A carriage climbs a mast on cam followers that pinch a steel rail. This block carries two of them and a sideways guide pad.

- It is welded into a folded channel. The web is 35.2 mm from the rail's outer face; the flanges are 94.5 mm apart inside, with 5 mm fold radii.
- The rail is 25.4 mm thick; a 32 mm follower runs on each side of it.
- Follower studs: 12 h7, eccentric, with 12 mm of plain shank and then 13 mm of M12×1.5. Each is held by a hollow nut 16.8 mm across and turned by a key from the web's side.
- Pad: bronze screw M12×1.5, 26 mm long, with a 6 mm lock screw behind it and 3 mm of adjustment, on the rail's centre.
- Load: 1.4 kN per follower, about 9 mm in front of the block.
- A rubber buffer with a 10 mm M8 stud screws in from below, 20 mm from the rail-side face.
- 400 a year; mud and rain.

Flat bar of S235 is sawn to 84 mm, which just fits the channel's web between its fold radii. The depth of 31.75 mm leaves 3.5 mm to the rail and holds pad, lock screw and their adjustment.

The followers' seats lie 28.73 mm either side of the middle: half the rail plus half a follower, with 0.03 mm to spare for the eccentrics to close. Each seat is reamed 12 H7 for 14 mm. That is 2 mm longer than the plain shank, so the nut clamps the block. Behind it a 17.5 mm counterbore takes the nut. Over the 12 mm shank, 1,400 / 144 + 6 × 21,000 / 1,728 gives 83 MPa at the seat's edge, without counting the nut's clamping.

The pad's thread runs right through, so pad and lock screw are set from the web's side. It sits 8 mm above the middle. At mid-height the buffer's M8 hole, drilled up from below, would break into it.

Seats are machined on the mill, threads in a jig.

The model, in CadQuery:

```python
"""Follower block. Its origin lies in the middle of the face toward the rail; x points outward."""

import math
import cadquery as cq

PITCH = {3: 0.5, 4: 0.7, 5: 0.8, 6: 1, 8: 1.25, 10: 1.5, 12: 1.75, 14: 2}
RAIL = (28.575, 25.4)
FOLLOWER_D, FOLLOWER_BLOCK = 32, (31.75, 38.1, 84)
FOLLOWER_Y = (RAIL[1] + FOLLOWER_D) / 2 + 0.03
BUFFER_X = 20
STUD_SEAT = 14
NUT_HOLE = 17.5
PAD_RISE = 8


def tap(m, spot, depth):
    """Blind threads, drilled three pitches deeper."""
    core = round(m - PITCH[m] + 0.01, 1) / 2
    bottom = depth + 3 * PITCH[m]
    point = core / math.tan(math.radians(59))
    return (
        cq.Workplane("XZ", origin=spot)
        .polyline([
            (0, 0),
            (m / 2, 0),
            (m / 2, depth),
            (core, depth),
            (core, bottom),
            (0, bottom + point),
        ])
        .close()
        .revolve(360, (0, 0), (0, 1))
    )


STUD_Y = (-FOLLOWER_Y, FOLLOWER_Y)

depth, height, length = FOLLOWER_BLOCK
result = (
    cq.Workplane("XY")
    .box(depth, length, height, centered=(False, True, True))
    .faces(">X").workplane(origin=(0, 0, 0))
    .pushPoints([(0, PAD_RISE)])
    .hole(12)
    .faces(">X").workplane(origin=(0, 0, 0))
    .pushPoints([(y, 0) for y in STUD_Y])
    .cboreHole(12, NUT_HOLE, depth - STUD_SEAT)
    .cut(tap(8, (BUFFER_X, 0, -height / 2), 12))
)
```
